This frame holds the grease mesh of a range hood and hangs it in the hood's underside. It is washed often. Positions are from the filter's centre and underside.

- Mesh pack: 317 x 238.2 x 3.6 mm, to be held for good.
- Opening: 321.8 mm wide, 245.5 mm front to rear. Ledges along both sides, 8 mm wide, 12.2 mm up.
- Left side wall, 0.8 mm thick: two notches 22 mm wide, 75 mm to front and rear of centre, floors 4.5 mm up. The filter hangs and tips on these.
- Right side: a sprung bolt 17 mm wide slides out at the middle, 4.5 to 12 mm up. It must snap in before the filter meets the ledges. The plate of its latch, 88 mm long, ends 152 mm from centre; the frame's underside rests on that edge.
- Above the mesh, four hooks spring outward under the frame: stems 150.6 mm from centre, tips 152.5 mm, tops 10.4 mm up. They lie 41 to 51 mm to front and rear of centre.
- Load: 1 kg with grease, 15 N push.
- 30,000 a year.

A frame closed round its mesh by folding needs soft sheet that survives washing: aluminium 3003-H14, 0.6 mm, stamped and then crimped.

Front and rear edges roll over the mesh pack and grip it with 7 mm hems. The sides stand up 11 mm, 1.2 mm short of the ledges, which is the overtravel the bolt needs to snap in. Their 9 mm lips end 151 mm from centre with the underside at 10.4 mm, so the hooks catch 1.5 mm beneath them.

On the left, two tabs 20 mm wide reach 5 mm out, 4.1 mm past the wall's inner face. Their corners are cut back 2.5 mm to find the notches. On the right, a 23 mm gap in wall and lip lets the bolt through. At 320 x 243 mm the frame has 0.9 mm clearance at each side. An 11 mm rim below leaves 298 x 221 mm open to air. On the right it laps the latch's plate by 3 mm, which carries that side.

CAD program (FreeCAD, mm):

```python
"""Filter frame. The front and rear hems clamp the mesh; the side lips meet the body's ledges and hold the hooks above the mesh. The notch in the right wall bears the bolt."""

import FreeCAD as App
import Part
from FreeCAD import Vector

THIN = 0.6
RELIEF = 1.5  # beside a bend
NOTCH_Z = 4.5
FILTER_W = 320
FILTER_D = 243
FILTER_H = 11
FILTER_RIM = 11
HEM, LIP = 7, 9
TAB_Y, TAB_W, TAB_L, TAB_LEAD = 75, 20, 5, 2.5
MESH_GAP = 0.9
MESH_TOP = 4 * THIN + 2 * MESH_GAP
X_AXIS, Y_AXIS, Z_AXIS = Vector(1, 0, 0), Vector(0, 1, 0), Vector(0, 0, 1)

x, y, hem_h = FILTER_W / 2, FILTER_D / 2, MESH_TOP + THIN
across, along = x - 2 * THIN - RELIEF, y - hem_h / 2 - RELIEF


def box(w, d, h, base=Vector(0, 0, 0)):
    """Box centred on base in x and y, standing on it in z."""
    return Part.makeBox(w, d, h, base - Vector(w / 2, d / 2, 0))


def edges_along(shape, axis):
    return [e for e in shape.Edges if e.tangentAt(e.FirstParameter).cross(axis).Length < 1e-6]


def edge_at(shape, point):
    """Edge whose middle is nearest to point."""
    return min(shape.Edges, key=lambda e: e.CenterOfMass.distanceToPoint(point))


def slot(length, height):
    """Bar with round front and rear, centred at half the height of the hems."""
    r = height / 2
    c = length / 2 - r

    def at(py, pz):
        return Vector(-across, py, hem_h / 2 + pz)

    wire = Part.Wire([
        Part.LineSegment(at(-c, -r), at(c, -r)).toShape(),
        Part.Arc(at(c, -r), at(c + r, 0), at(c, r)).toShape(),
        Part.LineSegment(at(c, r), at(-c, r)).toShape(),
        Part.Arc(at(-c, r), at(-c - r, 0), at(-c, -r)).toShape(),
    ])
    return Part.Face(wire).extrude(X_AXIS * (2 * across))


profile = [
    (-x - TAB_L, NOTCH_Z),
    (-x, NOTCH_Z),
    (-x, 2),
    (-x + THIN, 2),
    (-x + THIN, NOTCH_Z + THIN),
    (-x - TAB_L, NOTCH_Z + THIN),
]
points = [Vector(px, -TAB_W / 2, pz) for px, pz in profile]
tab = Part.Face(Part.makePolygon(points + points[:1])).extrude(Y_AXIS * TAB_W)
tab = tab.makeFillet(THIN, [edge_at(tab, Vector(-x, 0, NOTCH_Z))])
tab = tab.makeFillet(2 * THIN, [edge_at(tab, Vector(-x + THIN, 0, NOTCH_Z + THIN))])
tab = tab.makeChamfer(
    TAB_LEAD,
    [edge_at(tab, Vector(-x - TAB_L, side * TAB_W / 2, NOTCH_Z + THIN / 2)) for side in (-1, 1)],
)

# Front and rear hems
hems = slot(FILTER_D, hem_h).cut(slot(FILTER_D - 2 * THIN, hem_h - 2 * THIN))
hems = hems.cut(box(FILTER_W, FILTER_D - hem_h - 2 * HEM, hem_h, Vector(0, 0, hem_h / 2)))

# Side walls and lips
sides = box(FILTER_W, 2 * along, FILTER_H)
sides = sides.makeFillet(2 * THIN, edges_along(sides, Y_AXIS))
inside = box(FILTER_W - 2 * THIN, 2 * along, FILTER_H - 2 * THIN, Vector(0, 0, THIN))
inside = inside.makeFillet(THIN, edges_along(inside, Y_AXIS))
sides = sides.cut(inside)
sides = sides.cut(box(FILTER_W - 2 * LIP, 2 * along, FILTER_H, Vector(0, 0, FILTER_H / 2)))

notches = [
    box(3 * LIP, TAB_W + 2 * RELIEF, 2 * FILTER_H, Vector(*base))
    for base in [(-x, -TAB_Y, NOTCH_Z - 1.5), (-x, TAB_Y, NOTCH_Z - 1.5), (x, 0, NOTCH_Z - 0.2)]
]

window = box(FILTER_W - 2 * FILTER_RIM, FILTER_D - 2 * FILTER_RIM, THIN)
window = window.makeFillet(1, edges_along(window, Z_AXIS))

result = hems.fuse(sides).removeSplitter()
for notch in notches:
    result = result.cut(notch)
for tab_y in (-TAB_Y, TAB_Y):
    result = result.fuse(tab.translated(Vector(0, tab_y, 0)))
result = result.cut(window).removeSplitter()

Part.show(result)
```
